Where the lead leaves a waterproof servo, something has to seal it and take the tugs that would otherwise reach the solder joints.

The lead is flat: three cores of 1.2 mm side by side, joined by thin webs. The hole in the nylon wall is a slot with round ends, 5.6 wide and 3.2 high, and the wall is 1.3 thick there. Inside, 2.5 mm is free behind the wall, and a circuit board lies 4.4 below the middle of the hole. Outside, 5 mm is free.

The lead is threaded out from inside and should pull the seal home with it. Expect grease inside, mud and 1 m of water outside. We build 200,000 servos a year.

Pulled from inside, the part needs a nose that enters, a neck that seals and a flange that stops it. Nitrile rubber stands the grease, and compression moulding forms all three at once, parted at the flange so that no flash crosses the neck.

The nose tapers from 6.8 × 4.4 down to less than the slot, so it finds the hole and then snaps out behind the wall with 0.6 of barb. The neck is 0.2 oversize all round, and the wall squeezes it onto the cores. Their bores are 1.05 for cores of 1.2, joined by a 0.45 slit for the webs.

The flange is 6.2 square and 1.5 thick. The slot is nearly as wide but much lower, so the flange bears mainly above and below it, on 22 mm² in all. A tug on the lead pulls it tighter against the wall, as long as the cores don't slip in their bores. Only the squeeze holds them there, so the lead must be pulled in the first mouldings until it slips, to show what tug it stands before the solder joints feel it.

The part in build123d (millimetres):

```python
"""Grommet, along z: the origin is the middle of the hole at the wall's outer face, the nose points out of the case to +z, and y is up in the case."""

import math
from build123d import *

CASE_W = 20
BASE_SEAM_Z = 2.7
DRAFT = 0.5
WALL = 1.2
CORE_D = 1.2
GROMMET_Z, GROMMET_W, GROMMET_H, GROMMET_SQUEEZE, GROMMET_BORE_D, GROMMET_SLIT = 9.4, 5.6, 3.2, 0.2, 1.05, 0.45
GROMMET_FLANGE_W, GROMMET_FLANGE_T, GROMMET_FLANGE_R = 6.2, 1.5, 0.8  # inside the case, where a tug on the lead seats it on 22 mm2
GROMMET_BARB, GROMMET_NOSE_L, GROMMET_NOSE_TAPER = 0.6, 3.2, 13
GROMMET_NECK_L = WALL + 2 * (GROMMET_Z - BASE_SEAM_Z) * math.tan(math.radians(DRAFT))


def down(z, x=0):
    """A sketch plane at height z that faces down."""
    return Plane((x, 0, z), x_dir=(1, 0, 0), z_dir=(0, 0, -1))


grown = lambda by: (GROMMET_W + 2 * by, GROMMET_H + 2 * by)
with BuildPart() as grommet:
    with BuildSketch():
        SlotOverall(*grown(GROMMET_BARB))
    extrude(amount=GROMMET_NOSE_L, taper=GROMMET_NOSE_TAPER)
    with BuildSketch(down(0)):
        SlotOverall(*grown(GROMMET_SQUEEZE))
    extrude(amount=GROMMET_NECK_L)
    with BuildSketch(down(-GROMMET_NECK_L)):
        RectangleRounded(GROMMET_FLANGE_W, GROMMET_FLANGE_W, GROMMET_FLANGE_R)
    extrude(amount=GROMMET_FLANGE_T)
    with BuildSketch():
        with GridLocations(CORE_D, 0, 3, 1):
            Circle(GROMMET_BORE_D / 2)
        Rectangle(2 * CORE_D, GROMMET_SLIT)  # for the webs between the cores
    extrude(amount=CASE_W, both=True, mode=Mode.SUBTRACT)

result = grommet.part
```
